Under an ice bin, a gearmotor drives a 20 mm shaft up through the plastic floor. I need the piece between floor and motor support. Datum: the floor's inner face on the shaft's axis, z along the shaft.

The floor is 5 mm thick, with a 61 mm hole. The steel support's top is at z = -24, and the motor's 39.95 mm pilot stands 4.5 mm above it. Four M6 screws at (±38, ±38) run from the motor up into a steel ring inside the bin. The ring is 130 mm across with a 30 mm bore, and its shaft seal starts at z = 11.8. A 5 mm gasket under the ring wants 1 to 1.5 mm of squeeze.

The axis leans 30 degrees, with +y the low side. Water that gets past the seal must not reach the gearbox, and the support must not sweat. The floor carries up to 850 N of ice. The foam round the piece leaves 132 mm, and on the low side a 16 mm wide slot that runs out past the support's edge. We need 2,000 a year.

Cold, wet and load-bearing at once: that points to acetal, which insulates, takes up little water and turns cleanly. The piece is sawn from rod, turned from both sides and drilled.

The body is 130 mm across and fills the 19 mm between support and floor. Even with all 850 N on its roughly 10,000 mm² shoulder, the pressure is under 0.1 MPa. A 60 mm spigot passes through the floor and stops the ring at z = 3.8, so the gasket is squeezed by 1.2 mm however hard the screws are pulled.

A 29.9 mm nose enters the ring's bore, and a 40 mm recess below fits the motor's pilot. Together they centre the seal on the shaft. The nose ends at z = 8.8, 3 mm short of the seal.

The shaft's bore is 24 mm. From it a 6 mm weep hole runs out to the low side, so leaked water leaves there and not through the gearbox.

The part in FreeCAD (millimetres):

```python
"""Motor spacer. Keeps the cold from the cradle, centres the seal on the motor and limits the gasket's squeeze. What passes the seal runs out at its weep hole."""

import FreeCAD as App
import Part
from FreeCAD import Vector

M6_CLEAR = 6.6
LINER = 5
FOAM = 19
SHAFT_HOLE = 24
SEAL = 30
MOTOR_PILOT = 40
RING_D = 130
RING_Z = 3.8
SPIGOT = 60
PILOT_LENGTH = 5
WEEP = 6
CRADLE_TOP = -LINER - FOAM
MOTOR_SCREWS = [(x, y) for y in (-38, 38) for x in (-38, 38)]

weep_hole = Part.makeCylinder(
    WEEP / 2, RING_D / 2, Vector(0, 5, CRADLE_TOP + WEEP), Vector(0, 1, 0)
)

disc = Part.makeCylinder(RING_D / 2, FOAM, Vector(0, 0, CRADLE_TOP))
spigot = Part.makeCylinder(SPIGOT / 2, LINER + RING_Z, Vector(0, 0, -LINER))

seal_pilot = Part.makeCylinder((SEAL - 0.1) / 2, PILOT_LENGTH, Vector(0, 0, RING_Z))
top = RING_Z + PILOT_LENGTH
rim = [e for e in seal_pilot.Edges if e.CenterOfMass.z > top - 0.1]
seal_pilot = seal_pilot.makeChamfer(0.5, rim)

shaft_hole = Part.makeCylinder(SHAFT_HOLE / 2, top - CRADLE_TOP, Vector(0, 0, CRADLE_TOP))
motor_pilot = Part.makeCylinder(MOTOR_PILOT / 2, PILOT_LENGTH, Vector(0, 0, CRADLE_TOP))
screw_holes = [
    Part.makeCylinder(M6_CLEAR / 2, FOAM, Vector(x, y, CRADLE_TOP))
    for x, y in MOTOR_SCREWS
]

spacer = disc.multiFuse([spigot, seal_pilot]).removeSplitter()
for hole in [shaft_hole, motor_pilot] + screw_holes + [weep_hole]:
    spacer = spacer.cut(hole)

result = spacer.removeSplitter()
Part.show(result)
```
